We need 60,000 axles a year for the front caster wheels of a garden robot. The wheel turns freely on the axle between the two legs of a plastic fork.

- Outer faces of the fork's bosses: 36 mm apart, 18 mm either side of the middle.
- Holes in the legs: 6.24 mm.
- Wheel: bore 6.3 mm, hub 28.4 mm long, centred between the legs.
- Load: 150 N on the wheel, twice the machine's weight on one caster.
- Speed: about 90 rpm.
- Environment: wet grass, soil and fertiliser, with no greasing.
- An owner must be able to take the wheel off at home to clear wound-up grass, and the axle must not work its way out in use.

The holes settle the diameter at 6 mm. Taking the 150 N at mid-span between leg centres 32.5 mm apart, the bending moment is 150 x 32.5 / 4 = 1,220 N mm and the stress 1,220 / 21.2 = 57 MPa. Stainless steel 304 has ample strength for that, and it needs no coating that the turning wheel would wear off.

A head at one end and a clip at the other hold it without any thread. The head is 10 mm across and 2 mm thick. The far end has a groove, 5 mm in diameter and 0.75 mm wide, for a standard E-clip that an owner can pull off with pliers. The groove starts 0.25 mm outside the boss, so the clip always goes on, and 2 mm of shaft remains beyond it.

This shape suits heading from wire: the head is upset in the blow and the groove is rolled afterwards, with no chips. A bevelled tip helps it through the wheel.

The part in CadQuery (millimetres):

```python
"""Caster axle."""

import cadquery as cq

WALL = 3


def turned(profile):
    """A body of revolution from points (r, z)."""
    return cq.Workplane("XZ").polyline(profile).close().revolve(360, (0, 0, 0), (0, 1, 0))


CASTER_AXLE_D = 6
FORK_GAP = 14.5
END_PLAY = 0.25  # under the axle's clip
FORK_HALF = FORK_GAP + WALL + 0.5  # over the axle's bosses
AXLE_GROOVE = (5, FORK_HALF + END_PLAY, FORK_HALF + END_PLAY + 0.75)
CASTER_AXLE = [(0, -FORK_HALF - 2), (4.5, -FORK_HALF - 2), (5, -FORK_HALF - 1.5), (5, -FORK_HALF), (CASTER_AXLE_D / 2, -FORK_HALF),
               (CASTER_AXLE_D / 2, FORK_HALF + 2.3), (CASTER_AXLE_D / 2 - 0.5, FORK_HALF + 3), (0, FORK_HALF + 3)]

d, low, high = AXLE_GROOVE
groove = turned([(d / 2, low), (d, low), (d, high), (d / 2, high)])

result = turned(CASTER_AXLE).cut(groove)
```
